The shoulder of a robot's arm is raised by a lead screw, whose carriage slides between two side members. This is the left one. The datum is the shoulder axis, with x rearward; the member's centre line lies 61 mm below it.

- In front it is screwed to a block that reaches from x = -42 to 30, with M5 threads at x = -30 and 23, 8.5 mm above and below the centre line.
- Two cross blocks have M4 threads at x = 137 and 373, 14 mm above and below.
- The carriage grips it between a plastic shoe below and a brass keeper above, whose faces are 40.2 mm apart, and slides along it.
- Links swing past 13 mm outward of the blocks' sides.
- Load: 1,000 N along it, and 770 N up or down at x = 265.
- Dusty, without grease. Two a year.

If the member's own edges are the track, no separate rail has to be bought. A flat bar 40 mm high then leaves the carriage 0.1 mm of play at each edge.

The bar is 5 mm thick. As a cantilever behind the front block it sees 770 N × 235 mm / 1,333 mm³ = 136 MPa, well within 6061. It is 422 mm long, from the block's front end to just behind the rear cross block.

The outline and holes are laser-cut. A laser's edge is too rough for the plastic shoe and the brass keeper, so both long edges are milled. Hard anodising then lets them run dry in dust.

The front screws are countersunk, which keeps that end flush. The cross blocks are held through plain 4.5 mm holes. The corners are rounded to 2 mm.

The part in CadQuery (millimetres):

```python
"""Base bar. X runs rearward from the shoulder axis, Y up from the bar's centre line, 61 below that axis, and Z outward."""

import math
import cadquery as cq

LOWER_DROP = 4
BLOCK_FRONT = -42
RUNNER_H = 40
RUNNER_T = 5
BASE_DROP, BASE_BOLTS = 61, [(x, z) for x in (-30, 23) for z in (-8.5, 8.5)]
SHOULDER_CRANK, SHOULDER_LINK_L = (91, 17), 262
SCREW_BLOCK_T = 10
SCREW_BLOCK_BOLT = 14
TRAVEL = 190
CARRIAGE_L = 36
CARRIAGE_PIN = (8, 26)
SHOULDER_STOP = 185  # the carriage's way from the folded arm to its stop, the motor block
END_BLOCK_X = SCREW_BLOCK_T + CARRIAGE_L + TRAVEL
CLEARANCE = {3: 3.4, 4: 4.5, 5: 5.5, 6: 6.6, 8: 9}


def shoulder_pin(angle):
    """The carriage pin's x behind the shoulder, with the lower link raised by an angle."""
    crank = cq.Vector(*SHOULDER_CRANK)
    a = math.radians(angle - LOWER_DROP)
    x = crank.x * math.cos(a) - crank.y * math.sin(a)
    y = crank.x * math.sin(a) + crank.y * math.cos(a)
    return x + math.sqrt(SHOULDER_LINK_L**2 - (y + BASE_DROP + CARRIAGE_PIN[1]) ** 2)


SHOULDER_FACE = shoulder_pin(0) - SHOULDER_STOP - CARRIAGE_PIN[0] - SCREW_BLOCK_T
SCREW_BLOCK_BOLTS = [(x + SCREW_BLOCK_T / 2, z) for x in (0, END_BLOCK_X) for z in (-SCREW_BLOCK_BOLT, SCREW_BLOCK_BOLT)]


def base_bar():
    """The carriage runs on its long edges, which are milled and hard anodised."""
    rear = SHOULDER_FACE + END_BLOCK_X + SCREW_BLOCK_T + 2
    return (
        cq.Workplane("XY")
        .center((BLOCK_FRONT + rear) / 2, 0)
        .rect(rear - BLOCK_FRONT, RUNNER_H)
        .extrude(RUNNER_T)
        .edges("|Z")
        .fillet(2)
        .faces(">Z")
        .workplane(origin=(0, 0, RUNNER_T))
        .pushPoints([(SHOULDER_FACE + x, z) for x, z in SCREW_BLOCK_BOLTS])
        .hole(CLEARANCE[4])
        .faces(">Z")
        .workplane(origin=(0, 0, RUNNER_T))
        .pushPoints(BASE_BOLTS)
        .cskHole(CLEARANCE[5], 2 * 1.12 * 5, 90)
    )


result = base_bar()
```
